This wall closes the left of a plasma source and carries mains electrics. Positions are y/z in mm, forward from the middle of two hot blocks and up from the lower port's face.

- Blocks, about 100 C: M6 screws through 16 mm spacers at ±55/88 and ±55/168.
- Covers, M4 nuts inside: 57.9/42, 141.5/101, 3/214, -57.9/214, -192/222, -186.5/42, -2.5/42, -215.5/188.2, -215.5/74.2.
- The covers span y -226.5 to 152.5 and z 31 to 233. Their front corner is cut from 75/225 to 152.5/171.
- Inside, M3: fuse board -200/122, -144/122, -200/208, -144/208; cable ties -126/142, -86/140, 14/60, 72/118.
- Inside, M4: filter -193/81, -93/81; supply ±54/128; earth -131/180, -122/124.
- No inside screw may show outside.
- Filter, supply and covers are earthed through it.
- Plugging in pushes 75 N forward at the two rearmost nuts.
- Air from a rear fan must leave in front of the blocks, beyond y = 81.
- 400 a year.

Fourteen threaded holes hold units, ties and earth leads inside, and none may show outside. That sets the thickness. An M4 thread 6.4 mm deep needs a hole 8.5 mm deep with its drill point, so plate of 9.53 mm keeps 1 mm of skin.

I mill the outline, holes and threads from 6061-T6 plate at its stock thickness. Black powder covers it, except for bare lands where the earth leads, filter and supply make contact.

The plate is 404.5 x 219 mm and reaches at least 4 mm beyond the covers, so their edges can't catch. Its upper front corner follows an arc of 148 mm radius, which stays outside the covers' cut corner. The outline's edges are rounded to 2 mm on both faces.

Countersinks sink the four M6 and nine M4 heads. Those for M4 are cut larger, for a toothed washer that bites through the powder and earths the covers.

Forty 4.5 mm holes at y 96 to 124 let the fan's air out after it has passed the blocks.

The model, in build123d:

```python
"""Left side plate. Drawn in (y, z) of the case."""

from itertools import pairwise
from math import sqrt
from build123d import *

HEIGHT = 256
MID = HEIGHT / 2
CLEAR = {3: 3.4, 4: 4.5, 5: 5.5, 6: 6.6}
CSK = 2.24  # ISO 10642 head, in screw diameters
PLATE_W = 101.6
PORT_Y, PLATE_OFF = 37.5, 10
BACK = 68
FLANK_AT = (-35, -60)  # a thermal switch on the right, an earth lead on the left
SPACER_Y = 55
SPACER_Z = 40
SIDE_X, SIDE_T, SIDE_FRONT, SIDE_REAR, SIDE_Z, SIDE_CORNER, SIDE_EDGE = 84.5, 9.53, 165, -239.5, 18.5, 4, 2
SWEEP_Y, SWEEP_R, SWEEP_BLEND = 40, 148, 25
SIDE_THREAD = 6.4
SIDE_VENTS = [(96 + 7 * i, 100 + 7 * j) for i in range(5) for j in range(8)]  # draw the fan's air along the blocks
TOOTH_T = 0.35  # a toothed washer under each M4 cover screw's head bites through the powder and earths the cover; the M6 screws have none
SHEET = 1.52
NUT_DEPTH = 11
FRONT_Y, REAR_Y, FLOOR_Z, CREASE_Y, CREASE_Z, STEP_Y, LIP = 152.5, -226.5, 31, 75, 171, -100.5, 20
STEP, STEP_RUN = 8, 3.5  # the top cover steps down to leave room to turn the water fittings' nuts above it, and slopes there to clear the press brake's die
DECK_Z = HEIGHT - FLOOR_Z
SEAM_Y = PORT_Y - PLATE_OFF
SEAM = 0.4
FRONT_COVER = [(SEAM_Y + SEAM, FLOOR_Z), (FRONT_Y, FLOOR_Z), (FRONT_Y, CREASE_Z), (CREASE_Y, DECK_Z), (SEAM - SEAM_Y, DECK_Z)]
TOP_COVER = [(-SEAM_Y - SEAM, DECK_Z), (STEP_Y + STEP_RUN, DECK_Z), (STEP_Y - STEP_RUN, DECK_Z + STEP), (REAR_Y, DECK_Z + STEP), (REAR_Y, DECK_Z + STEP - LIP)]
BOTTOM_COVER = [(REAR_Y, FLOOR_Z + LIP), (REAR_Y, FLOOR_Z), (SEAM_Y - SEAM, FLOOR_Z)]
REAR_PANEL = [(REAR_Y, TOP_COVER[-1][1] - 2 * SEAM), (REAR_Y, BOTTOM_COVER[0][1] + 2 * SEAM)]
FRONT_FLANGES, TOP_FLANGES, BOTTOM_FLANGES, REAR_FLANGES = {0: [30], 1: [70], 2: [], 3: [72]}, {0: [30], 2: [88]}, {1: [40, 224]}, {0: [24, 138]}
COVERS = [(FRONT_COVER, FRONT_FLANGES), (TOP_COVER, TOP_FLANGES), (BOTTOM_COVER, BOTTOM_FLANGES), (REAR_PANEL, REAR_FLANGES)]
COLD_T = 12.7
PCB_INSET = 5
STANDOFF = 12
POWER_SIZE, FUSE_SIZE, CONTROL_SIZE = (116, 102), (66, 96), (66, 140)
POWER_AT = (19, 39)
BOND_AT = (-48, -50)
CONTACTOR_AT = (41, -46)
FILTER_EAR = 50
SUPPLY_EAR = 54
SENSOR_EAR = 12
CHOKE_EAR = 35
CONTACTOR_EAR = 27
GUARD_HOLES = [(0, -9.5), (0, 9.5)]
GUARD_REACH = 34
GUARD_TIPS = [(REAR_Y + SHEET, 58, -90), (15, FLOOR_Z + SHEET, 180), (FRONT_Y - SHEET, 75, 90), (-40, DECK_Z - SHEET, 0)]
MOUNT_SCREW = 10
LEFT_TIES = {"load": (-126, 152, -90), "feed": (-96, 140, 0), "earth low": (24, 60, 180), "earth front": (72, 128, -90)}
RIGHT_TIES = {"rf": (103, 154, 90), "board": (130, 112, -90), "fork": (112, 70, 180), "cross": (90, 96, -90), "notch": (56, 70, 0),
              "bay": (-4, 87, 180), "riser": (18, 118, -90), "top": (18, 176, -90), "front": (-72, 70, 0)}
COLD_TIES = {"middle": (10, -18, 180), "left": (-44, -18, 0), "earth": (-71, -41, 90), "earth cross": (-12, -75, 180)}
CLAMP_TIES = {"return": (-33, -24, -90)}
CUT = Mode.SUBTRACT


def turned(*profile):
    """Revolves an outline of (radius, z) about z."""
    with BuildPart() as part:
        with BuildSketch(Plane.XZ):
            Polygon(*profile, align=None)
        revolve(axis=Axis.Z)
    return part.part


def tapped(size, core, thread, spare=2):
    """What drill and tap take out under z = 0."""
    return turned((0, 0), (size / 2, 0), (size / 2, -thread), (core / 2, -thread), (core / 2, -thread - spare), (0, -thread - spare - 0.3 * core))


def corners(size):
    return [(x * (size[0] / 2 - PCB_INSET), y * (size[1] / 2 - PCB_INSET)) for x in (-1, 1) for y in (-1, 1)]


def faces_of(outline):
    """A plane on each face of a cover: y along it, z into the case."""
    return [Plane((0, *a), (1, 0, 0), (0, a[1] - b[1], b[0] - a[0])) for a, b in pairwise(outline)]


def spot(place, x=0, y=0, z=0):
    return tuple(round(v, 3) for v in (place * Pos(x, y, z)).position)


TO_REAR = Rot(90, 0, 0)
FLIP = Rot(180, 0, 0)
HALVES = [Pos(0, 0, MID), Pos(0, 0, MID) * FLIP]
BLOCK_BACK = Pos(0, -BACK, 0) * TO_REAR
FLANKS = [Pos(s * PLATE_W / 2, *FLANK_AT) * Rot(0, s * 90, 0) for s in (-1, 1)]
LEFT, RIGHT = Location(Plane.YZ.offset(-SIDE_X)), Location(Plane((SIDE_X, 0, 0), (0, -1, 0), (-1, 0, 0)))
COLD, CLAMP_PLATE = [half * BLOCK_BACK * Pos(0, 0, COLD_T) for half in HALVES]
POWER = COLD * Pos(*POWER_AT, STANDOFF)
CONTACTOR = COLD * Pos(*CONTACTOR_AT)
FUSES, CONTROL = LEFT * Pos(-172, 165, STANDOFF), RIGHT * Pos(172, 136, STANDOFF)
FILTER, SUPPLY, EARTH = LEFT * Pos(-143, 81), LEFT * Pos(0, MID), LEFT * Pos(-131, 180)
SENSOR, CHOKE = RIGHT * Pos(42, 138), RIGHT * Pos(-50, MID)
GUARDS = [RIGHT * Pos(-y, z) * Rot(0, 0, way) * Pos(0, -GUARD_REACH) for y, z, way in GUARD_TIPS]
GUARD_SCREWS = [guard * Pos(*p) for guard in GUARDS for p in GUARD_HOLES]
BONDS = [LEFT * Pos(-122, 124), RIGHT * Pos(118, 54), COLD * Pos(*BOND_AT), *[half * FLANKS[0] for half in HALVES]]
TIES = {name: plate * Pos(x, y) * Rot(0, 0, turn) for plate, ties in ((LEFT, LEFT_TIES), (RIGHT, RIGHT_TIES), (COLD, COLD_TIES), (CLAMP_PLATE, CLAMP_TIES))
        for name, (x, y, turn) in ties.items()}
TIE_SCREWS = {name: place * Pos(MOUNT_SCREW, 0) for name, place in TIES.items()}
POSTS = [board * Pos(*p, -STANDOFF) for board, size in ((POWER, POWER_SIZE), (FUSES, FUSE_SIZE), (CONTROL, CONTROL_SIZE)) for p in corners(size)]
EARS = [unit * Pos(x, 0, 0) for unit, ear in ((FILTER, FILTER_EAR), (SUPPLY, SUPPLY_EAR), (SENSOR, SENSOR_EAR), (CHOKE, CHOKE_EAR), (CONTACTOR * Rot(0, 0, 90), CONTACTOR_EAR))
        for x in (-ear, ear)]
COVER_SCREWS = [spot(faces_of(outline)[k].location, 0, s, NUT_DEPTH)[1:] for outline, flanges in COVERS for k, screws in flanges.items() for s in screws]
SPACERS = [(y, MID + z) for y in (-SPACER_Y, SPACER_Y) for z in (-SPACER_Z, SPACER_Z)]
SIDE_TAPS = {-1: {3: [spot(p)[1:] for p in (*POSTS[4:8], *map(TIE_SCREWS.get, LEFT_TIES))], 4: [spot(p)[1:] for p in (*EARS[:4], EARTH, BONDS[0])]},
             1: {3: [spot(p)[1:] for p in (*POSTS[8:], *GUARD_SCREWS, *map(TIE_SCREWS.get, RIGHT_TIES))], 4: [spot(p)[1:] for p in (*EARS[4:8], BONDS[1])]}}
TAP_DRILL = {3: 2.5, 4: 3.3, 5: 4.2, 6: 5, 8: 6.8}


def side_outline():
    top = HEIGHT - SIDE_Z
    knee = (SIDE_FRONT, top - SWEEP_R + sqrt(SWEEP_R**2 - (SIDE_FRONT - SWEEP_Y) ** 2))
    with BuildSketch() as outline:
        with BuildLine():
            Polyline((SWEEP_Y, top), (SIDE_REAR, top), (SIDE_REAR, SIDE_Z), (SIDE_FRONT, SIDE_Z), knee)
            RadiusArc((SWEEP_Y, top), knee, SWEEP_R)
        make_face()
        fillet(outline.vertices().filter_by(lambda v: v.X < 0 or v.Y < MID), SIDE_CORNER)
        fillet(outline.vertices().sort_by_distance(knee)[0], SWEEP_BLEND)
    return outline.face()


side = -1

out, into = (Rot(), FLIP) if side > 0 else (FLIP, Rot())
with BuildPart() as part:
    extrude(side_outline(), SIDE_T / 2, both=True)
    fillet(part.edges().filter_by(Plane.XY), SIDE_EDGE)
    for size, places, washer in ((4, COVER_SCREWS, TOOTH_T), (6, SPACERS, 0)):
        with Locations(*[Pos(*p, side * SIDE_T / 2) * out for p in places]):
            CounterSinkHole(CLEAR[size] / 2, CSK * size / 2 + washer, counter_sink_angle=90)
    with Locations(*SIDE_VENTS):
        Hole(CLEAR[4] / 2)
    for size, places in SIDE_TAPS[side].items():
        with Locations(*[Pos(*p, -side * SIDE_T / 2) * into for p in places]):
            add(tapped(size, TAP_DRILL[size], SIDE_THREAD, 1.1), mode=CUT)

result = part.part
```
